Four of these uprights hold up the runways of a handling gantry, so we need 100 a year. Heights are from the top of the foot plate, which is level.

The upright is welded to the foot plate at 0 and to the head plate's underside at 1,569 mm. A 160 mm square brace rises at 60 degrees and meets the inner side, centred 485 mm up. Under the head plate, pairs of 8 mm gussets are welded to three sides, their outer faces 87 mm either side of the centreline.

The runway's centre is at 1,697 mm. There, 180 mm inward of the upright's centre, each takes up to 6 kN down, 1.4 kN along the runway and 2.7 kN outward. Sway matters more than strength: keep this piece under 1 mm at the runway, even without the brace's help. Indoors.

Sway sets the section. I take the upright as a plain cantilever with 2.7 kN at 1,697 mm. A 200 × 200 × 6 mm tube has a second moment of area of 28.3 million mm⁴, so it moves 2,700 × 1,697³ / (3 × 210,000 × 28.3 million) = 0.7 mm. The 6 kN, 180 mm inward, leans it about 0.3 mm the other way. A 120 mm tube with the same wall would move about 3.7 mm. With all three loads the stress stays under 30 MPa.

The 200 mm side also suits the welded pieces. With 12 mm corner radii, the flats reach 88 mm from the centreline, so gussets with outer faces at 87 mm still stand on flat metal, and the 160 mm brace lands wholly on the flat.

The piece is S355 structural tube, sawn square at both ends to 1,569 mm. It has no holes. It weighs about 56 kg and is powder-coated after welding.

The model, in FreeCAD:

```python
"""Column."""

import FreeCAD as App
import Part
from FreeCAD import Vector
import math

COLUMN, COLUMN_WALL, TUBE_R, COLUMN_TOP = 200, 6, 12, 1640
BASE_TOP = 55
HEAD_PLATE_T = 16
COLUMN_L = COLUMN_TOP - HEAD_PLATE_T - BASE_TOP


def rounded_rectangle(width, height, radius):
    x, y = width / 2, height / 2
    k = radius * (1 - math.sqrt(0.5))
    return Part.Wire([
        Part.LineSegment(Vector(-x + radius, -y, 0), Vector(x - radius, -y, 0)).toShape(),
        Part.Arc(Vector(x - radius, -y, 0), Vector(x - k, -y + k, 0), Vector(x, -y + radius, 0)).toShape(),
        Part.LineSegment(Vector(x, -y + radius, 0), Vector(x, y - radius, 0)).toShape(),
        Part.Arc(Vector(x, y - radius, 0), Vector(x - k, y - k, 0), Vector(x - radius, y, 0)).toShape(),
        Part.LineSegment(Vector(x - radius, y, 0), Vector(-x + radius, y, 0)).toShape(),
        Part.Arc(Vector(-x + radius, y, 0), Vector(-x + k, y - k, 0), Vector(-x, y - radius, 0)).toShape(),
        Part.LineSegment(Vector(-x, y - radius, 0), Vector(-x, -y + radius, 0)).toShape(),
        Part.Arc(Vector(-x, -y + radius, 0), Vector(-x + k, -y + k, 0), Vector(-x + radius, -y, 0)).toShape(),
    ])


def tube(width, height, wall, radius, length):
    outer = Part.Face(rounded_rectangle(width, height, radius))
    inner = Part.Face(rounded_rectangle(width - 2 * wall, height - 2 * wall, radius - wall))
    direction = Vector(0, 0, length)
    return outer.extrude(direction).cut(inner.extrude(direction))


column = tube(COLUMN, COLUMN, COLUMN_WALL, TUBE_R, COLUMN_L)

result = column
Part.show(result)
```
